- Closes the far end of a linear axis and carries the free end of its ball screw.
- Datum: screw axis, 49.5 mm above the mounting face; depths count from the face on the body.
- Bearing: 35 outside, 10 wide, from 6 to 16 deep; the screw's tail ends at 19. In use the tail shifts up to 0.4 sideways and 0.3 lengthwise, and mustn't be forced back.
- Rubber end buffer: 48 outside, foot at 4 deep, pushed with 3,400 N.
- Body: M8 screws at (±41, -11) and (±51, -41), and one 4 mm dowel, 17 to the right (seen from the body) and 45 below the axis.
- Steel cover strip, 62 × 0.2, enters 9 deep at 27.5 above the axis, under a clamp 1.2 thick with M4 screws at (±16, 34) and two M5 grub screws from above.
- Foot brackets with two M8 screws entering 16 from below, 33 to either side and 10 deep; a G1/8 port on the left for sealing air, which enters the body 47 to the left and 28.5 below the axis.
- Yearly need: 1,000.

A tight bearing seat would load the screw each time its tail moves. I bore the seat to 36 mm, 0.5 mm clear all round the bearing, and carry the bearing in a 34 × 3 O-ring. Its groove is 39.8 mm across, which leaves 2.4 mm for the 3 mm cord, a squeeze of 20%. The seat is blind and 20.5 mm deep, so the tail has 1.5 mm to grow.

The O-ring also centres the cover during assembly. The dowel must then only stop rotation, so its hole is an upright slot, and the 9 mm holes for the M8 screws let the cover follow.

The buffer presses into a 47 mm pocket, 4 mm deep, in front of the bearing. The piece is milled from 6061-T6 bar, 24 mm thick, which leaves 3.5 mm behind the seat. A slit takes the strip and its clamp.

The part in build123d (millimetres):

```python
"""End cover. The floating bearing in its O-ring is its pilot, and a dowel clocks it; its screws leave it 0.5 to follow the nut.

Z counts from the mounting face, so the screw axis lies at Z = 49.5. The face on the body (the profile) is at Y = 0, and depths run toward -Y.
Seen from the body, right is -X.
"""

import math
from build123d import *

WIDTH = 120
AXIS_Z = 49.5
BOTH = (-1, 1)
CORE = {3: 2.5, 4: 3.3, 5: 4.2, 6: 5, 8: 6.8, 10: 8.5}
CLEARANCE = {4: 4.5, 5: 5.5, 6: 6.6, 8: 9}
DRILL_POINT, JIG_POINT = 140, 118
LEAD_IN = 0.5
PIN_FIT = 0.02  # a dowel's hole is reamed this much under for a press fit, or over for a slip fit
PIN_LEAD_IN, PIN_SHIFT = 0.3, 0.5  # a dowel that only clocks a piece stands in a slot, and may lie this far off either way
END_COVER_T = 24
COVER_H, COVER_SIDE_H, COVER_FLAT_W = 88, 83, 72
COVER_BASE = 0.5  # the covers stay clear of the mounting face
COVER_SCREWS = [(s * x, z) for x, z in ((41, 38.5), (51, 8.5)) for s in BOTH]
COVER_SINK_D, COVER_SINK = 14, 11.5
COVER_PIN_D = 4
COVER_PIN_HOLE = 7
COVER_PIN_X, COVER_PIN_Z = 17, 4.5  # beside the rail's seat
FOOT_X, FOOT_Y, FOOT_THREAD, FOOT_DRILL = 33, 10, 18, 24  # M8 for the foot mounting, whose screws enter 16
AIR_G = 9.728
AIR_CORE = 8.8
AIR_THREAD = 11
AIR_DRILL = 16
AIR_D, AIR_X, AIR_Y, AIR_Z = 5, 47, 9, 21  # from the G1/8 port into the profile
SLIT_W, SLIT_H, SLIT_DEPTH = 83, 2.5, 10
GRUB_X = 24.5
GRUB_Y = 4.5
GRUB_SINK_D = 6.5
GRUB_THREAD = 10.1
GRUB_DRILL = 10.2
CLAMP_SCREW_X, CLAMP_SCREW_Z, CLAMP_THREAD, CLAMP_DRILL = 16, 83.5, 9, 12
STRIP_Z = 77
FLOAT_D = 35
FLOAT_W = 10
FLOAT_IN = 6
FLOAT_SEAT = 20.5
FLOAT_PLAY = 0.5  # all round the floating bearing, which sits in an O-ring and follows the nut when the guide gives under load
FLOAT_GROOVE_D = 39.8
FLOAT_GROOVE_W = 4
FLOAT_SEAT_D, FLOAT_GROOVE_IN = FLOAT_D + 2 * FLOAT_PLAY, FLOAT_IN + FLOAT_W / 2
BUFFER_D = 48
BUFFER_POCKET = 4
BUFFER_GRIP = 1
UP = (0, 0, 1)
DOWN = (0, 0, -1)
FRONT = (0, -1, 0)
BACK = (0, 1, 0)
UNDER = (Align.CENTER, Align.CENTER, Align.MAX)


def facing(way, *points):
    """Places on a face that looks this way."""
    return Locations(*[Plane(p, z_dir=way) for p in points])


def slope(degrees):
    return math.tan(math.radians(degrees))


def bore(d, depth, lead_in=0):
    """A flat-bottomed hole at each current place."""
    Cylinder(d / 2, depth, align=UNDER, mode=Mode.SUBTRACT)
    if lead_in:
        Cone(d / 2, d / 2 + lead_in, lead_in, align=UNDER, mode=Mode.SUBTRACT)


def drill(d, depth, lead_in=0, point=DRILL_POINT):
    """A hole that ends in the drill's point."""
    bore(d, depth, lead_in)
    with Locations((0, 0, -depth)):
        Cone(0, d / 2, d / 2 / slope(point / 2), align=UNDER, mode=Mode.SUBTRACT)


def tap(m, thread, depth, lead_in=0):
    bore(m, thread, lead_in)
    drill(CORE[m], depth)


def pin_slot(place, d, depth):
    """A slot along the place's X, in which a dowel has a slip fit across."""
    width = d + PIN_FIT
    with BuildSketch(place) as slot:
        SlotCenterToCenter(2 * PIN_SHIFT, width)
    extrude(slot.sketch, -depth, mode=Mode.SUBTRACT)
    with BuildSketch(place) as mouth:
        SlotCenterToCenter(2 * PIN_SHIFT, width + 2 * PIN_LEAD_IN)
    extrude(mouth.sketch, -PIN_LEAD_IN, taper=45, mode=Mode.SUBTRACT)


def cover_blank(thickness, air_side):
    """What both covers share. The face toward the profile is at Y = 0, the outer one at Y = -thickness."""
    with BuildPart() as cover:
        with BuildSketch(Plane.XZ):
            with BuildLine():
                Polyline((0, COVER_BASE), (WIDTH / 2, COVER_BASE), (WIDTH / 2, COVER_SIDE_H))
                top = Line((0, COVER_H), (COVER_FLAT_W / 2, COVER_H))
                TangentArc(top @ 1, (WIDTH / 2, COVER_SIDE_H), tangent=top % 1)
                mirror(about=Plane.YZ)
            make_face()
        extrude(amount=thickness)
        chamfer(cover.faces().filter_by(Axis.Y).edges(), LEAD_IN)
        with facing(FRONT, *[(x, -thickness, z) for x, z in COVER_SCREWS]):
            bore(COVER_SINK_D, COVER_SINK)
            bore(CLEARANCE[8], thickness)
        with BuildSketch(Plane.XZ):
            with Locations((0, STRIP_Z + SLIT_H / 2)):
                SlotOverall(SLIT_W, SLIT_H)
        extrude(amount=SLIT_DEPTH, mode=Mode.SUBTRACT)
        with facing(BACK, *[(s * CLAMP_SCREW_X, 0, CLAMP_SCREW_Z) for s in BOTH]):
            tap(4, CLAMP_THREAD, CLAMP_DRILL)
        with facing(UP, *[(s * GRUB_X, -GRUB_Y, COVER_H) for s in BOTH]):
            tap(5, GRUB_THREAD, GRUB_DRILL, (GRUB_SINK_D - 5) / 2)
        with facing(DOWN, *[(s * FOOT_X, -FOOT_Y, COVER_BASE) for s in BOTH]):
            tap(8, FOOT_THREAD, FOOT_DRILL, LEAD_IN)
        with facing((air_side, 0, 0), (air_side * WIDTH / 2, -AIR_Y, AIR_Z)):
            bore(AIR_G, AIR_THREAD, LEAD_IN)
            drill(AIR_CORE, AIR_DRILL, point=JIG_POINT)
        with facing(BACK, (air_side * AIR_X, 0, AIR_Z)):
            drill(AIR_D, AIR_Y)
    return cover.part


with BuildPart() as cover:
    add(cover_blank(END_COVER_T, 1))
    pin_slot(Plane((-COVER_PIN_X, 0, COVER_PIN_Z), UP, BACK), COVER_PIN_D, COVER_PIN_HOLE)
    with facing(BACK, (0, 0, AXIS_Z)):
        bore(BUFFER_D - BUFFER_GRIP, BUFFER_POCKET, LEAD_IN)
    with facing(BACK, (0, -BUFFER_POCKET, AXIS_Z)):
        bore(FLOAT_SEAT_D, FLOAT_SEAT - BUFFER_POCKET, LEAD_IN)
    with facing(BACK, (0, -FLOAT_GROOVE_IN, AXIS_Z)):
        Cylinder(FLOAT_GROOVE_D / 2, FLOAT_GROOVE_W, mode=Mode.SUBTRACT)

result = cover.part
```
